Hold a video antenna at the tail of a racing quadcopter, tilted back and clear of the blades. It will be knocked in most crashes and must let the antenna move without losing it.

It fits on the rear end of the roof plate, 2 mm thick and 30 mm wide, with R5.5 corners and its rear edge 30.5 mm behind the frame's centre. M3 screws come down 26.5 mm behind the centre and 10.75 mm to each side, into 5 mm standoffs that touch the plate from below. A notch 13 mm wide and 5.8 mm deep in the middle of the rear edge leaves room for the antenna's thin lead.

The antenna's head is round, 17 to 18 mm across. Propellers of 130 mm turn about points 67.5 mm behind the centre and 70 mm to each side, with blades up to 1 mm above the plate. We build 400 a year.

An antenna that must give in a crash and stay put wants an elastic cup. This one is moulded in TPU, leaning back at 45 degrees.

The bore is 17.5 mm, and a 16.6 mm bead inside the mouth stretches over the head and keeps it. The head rests on two ledges 6 mm down. Between them the cup is cored out, which keeps the walls even, and a 6 mm hole takes the lead down through the plate's notch.

A shoe slides over the plate's end, 2.8 mm thick above and 1.6 mm below, so the plate itself carries the knocks. The two screws bear on 2.5 mm seats and stop it sliding off.

The blades set the outside. At 20.2 mm across, the cup clears them by 2.0 mm, and R6.5 corners give the shoe 2.1 mm. The cup leans outward as it rises, so higher blades would come closer.

The model, in CadQuery:

```python
"""Antenna mount."""

import math

import cadquery as cq

TOP_T = 2
POST_X, POST_Y = 26.5, 10.75
M3_CLEAR = 3.2
HEAD_ROOM = 6.2  # round an M3 button head
TOP_W = 30
TOP_REAR = -30.5
TOP_REAR_R = 5.5
STANDOFF_D = 5
LEAD_IN = 0.4
SEAT_T = 2.5  # under a top screw's head
CUP_TILT = math.radians(45)
CUP_X, CUP_Z = -40.5, 8.4
CUP_D = 20.2  # slimmed to clear 130 mm propellers by 2, up to 1 above the plate
CUP_L, CUP_RIM_R, CUP_END_R, CUP_BLEND = 22.5, 0.7, 5, 2.5
CUP_BORE, CUP_DEPTH = 17.5, 6  # for a round antenna head of 17 to 18 mm
BEAD_D, BEAD_RAMP, BEAD_L = 16.6, 0.9, 1  # a bead inside the mouth stretches over the head and keeps it
HOLLOW_W, HOLLOW_DEPTH, HOLLOW_FLOOR = 12, 17, 1.6  # cored out between two ledges, on which the head rests
COAX_D = 6  # the way down for its lead
SHOE_T, LIP_T = 2.8, 1.6  # above and below the plate
SHOE_FRONT, SHOE_REAR, SHOE_W = -22.6, -31.8, 32.4
SHOE_FRONT_R, SHOE_REAR_R, SHOE_EDGE_R = 2.2, 6.5, 2  # the rear corners are eased to clear 130 mm propellers by 2
SHOE_MOUTH, SHOE_PLAY = -24, 0.1  # the side walls end here, and clear the plate
UP = (True, True, False)
CUP = cq.Plane((CUP_X, 0, CUP_Z), (0, 1, 0), (-math.sin(CUP_TILT), 0, math.cos(CUP_TILT)))
# The plane for the cup's revolved profiles, with y along its axis
LENGTHWISE = cq.Plane((CUP_X, 0, CUP_Z), (0, 1, 0), (math.cos(CUP_TILT), 0, math.sin(CUP_TILT)))


def both_sides(half):
    """A whole outline from the corners of its left half."""
    return half + [(x, -y) for x, y in reversed(half)]


floor = -TOP_T - LIP_T
screws = [(-POST_X, POST_Y), (-POST_X, -POST_Y)]

# Shoe over the plate's end
shoe = (
    cq.Workplane("XY", origin=(0, 0, SHOE_T))
    .polyline(both_sides([(SHOE_FRONT, SHOE_W / 2), (SHOE_REAR, SHOE_W / 2)]))
    .close()
    .extrude(-CUP_D)
    .edges("|Z and >X")
    .fillet(SHOE_FRONT_R)
    .edges("|Z and <X")
    .fillet(SHOE_REAR_R)
    .faces(">Z")
    .edges()
    .fillet(SHOE_EDGE_R)
)

# Slanted cup, blended into it
cup = (
    cq.Workplane(LENGTHWISE)
    .moveTo(0, 0)
    .lineTo(CUP_D / 2 - CUP_RIM_R, 0)
    .tangentArcPoint((CUP_D / 2, -CUP_RIM_R), relative=False)
    .lineTo(CUP_D / 2, CUP_END_R - CUP_L)
    .tangentArcPoint((CUP_D / 2 - CUP_END_R, -CUP_L), relative=False)
    .lineTo(0, -CUP_L)
    .close()
    .revolve(360, (0, 0), (0, 1))
)
skins = [shoe.shells().val(), cup.shells().val()]


def where_they_meet(edge):
    """Whether an edge lies on the skins of both shoe and cup."""
    middle = cq.Vertex.makeVertex(*edge.positionAt(0.5).toTuple())
    return all(skin.distance(middle) < 0.01 for skin in skins)


mount = shoe.union(cup).edges().filter(where_they_meet).fillet(CUP_BLEND)
mount = mount.cut(
    cq.Workplane("XY", origin=(SHOE_REAR, 0, floor - 2 * CUP_D)).box(3 * CUP_D, 3 * CUP_D, 2 * CUP_D, centered=UP)
)
mount = mount.cut(
    cq.Workplane("XY", origin=(SHOE_FRONT, 0, -CUP_D)).box(SHOE_W, SHOE_W, CUP_D, centered=(False, True, False))
)

# Pocket for the plate, open at the sides of its mouth
side = TOP_W / 2 + SHOE_PLAY
pocket = (
    cq.Workplane("XY")
    .polyline(both_sides([(0, SHOE_W), (SHOE_MOUTH, SHOE_W), (SHOE_MOUTH, side), (TOP_REAR - SHOE_PLAY, side)]))
    .close()
    .extrude(-TOP_T)
    .edges("|Z and (not <X)")
    .fillet(LEAD_IN)
    .edges("|Z and <X")
    .fillet(TOP_REAR_R)
)
mount = mount.cut(pocket)

# Seat for the antenna's head, and the way down for its lead
bore, bead = CUP_BORE / 2, BEAD_D / 2
seat = (
    cq.Workplane(LENGTHWISE)
    .polyline([
        (0, 0),
        (0, -CUP_DEPTH - bore),
        (bore, -CUP_DEPTH),
        (bore, -2 * BEAD_RAMP - BEAD_L),
        (bead, -BEAD_RAMP - BEAD_L),
        (bead, -BEAD_RAMP),
        (bore, 0),
    ])
    .close()
    .revolve(360, (0, 0), (0, 1))
)
hollow = (
    cq.Workplane(CUP)
    .workplane(offset=-CUP_DEPTH)
    .circle(bore)
    .extrude(CUP_DEPTH - HOLLOW_DEPTH)
    .intersect(cq.Workplane("XY", origin=(CUP_X, 0, HOLLOW_FLOOR)).box(2 * CUP_L, HOLLOW_W, CUP_L, centered=UP))
)
coax = cq.Workplane("XY", origin=(TOP_REAR, 0, floor)).circle(COAX_D / 2).extrude(HOLLOW_FLOOR - floor)
mount = mount.cut(seat).cut(hollow).cut(coax)

# The screws bear above the plate, and the standoffs pass through the lip below it
mount = (
    mount
    .cut(cq.Workplane("XY").pushPoints(screws).circle(M3_CLEAR / 2).extrude(CUP_D, both=True))
    .cut(cq.Workplane("XY", origin=(0, 0, SEAT_T)).pushPoints(screws).circle(HEAD_ROOM / 2).extrude(CUP_D))
    .cut(cq.Workplane("XY", origin=(0, 0, floor)).pushPoints(screws).circle(STANDOFF_D / 2 + SHOE_PLAY).extrude(LIP_T))
)

result = mount
```
